- Closes the rear of a gun cabinet and takes its four wall anchors.
- Datum: the body's outer lower left corner, seen from the front. The body is 350 mm wide and 1,400 mm high.
- The neighbouring panels turn in behind this part: 20 mm laps at the sides, 95 mm at top and bottom. Their bends end 3 mm inside the body's outline.
- Anchor holes in those laps: 12 mm, at x = 60 and 180, z = 70 and 1,330.
- Each anchor has a 30 mm washer on the inside and must hold 15 kN. The lap behind supplies about 11 kN of that.
- A magnetic barrel rest must hold anywhere on the gun bay's rear wall.
- Indoor air; 1,200 needed a year.

This can be a plain flat sheet, because the four neighbours already bring the laps. I make it 344 × 1,394 mm, which keeps its edges 3 mm inside the body's outline and clear of the bends.

DC01 steel holds the magnet and spot welds well. At 1.5 mm, a 30 mm washer shears it at π × 30 × 1.5 × 80 MPa = 11 kN. With the lap's 11 kN, each fixing reaches about 23 kN against 15 kN; a pull test must confirm it, since the sheet also bends round the hole.

Four 12 mm holes match the laps. The laser cuts outline and holes in one setting, there is no bending, and the sheet is powder coated with the welded body.

The part in CadQuery (millimetres):

```python
"""Back. The origin is the middle of its front face, at x = 175, z = 700 from the body's lower left corner; y runs to the rear."""

import cadquery as cq

W = 350
H = 1400
WALL = 1.5
BEND = 2 * WALL
ANCHOR_D = 12
ANCHOR_XS = (60, 180)
ANCHOR_Z = 70

result = (
    cq.Workplane("XZ")
    .rect(W - 2 * BEND, H - 2 * BEND)
    .pushPoints([(x - W / 2, s * (H / 2 - ANCHOR_Z)) for x in ANCHOR_XS for s in (-1, 1)])
    .circle(ANCHOR_D / 2)
    .extrude(-WALL)
)
```
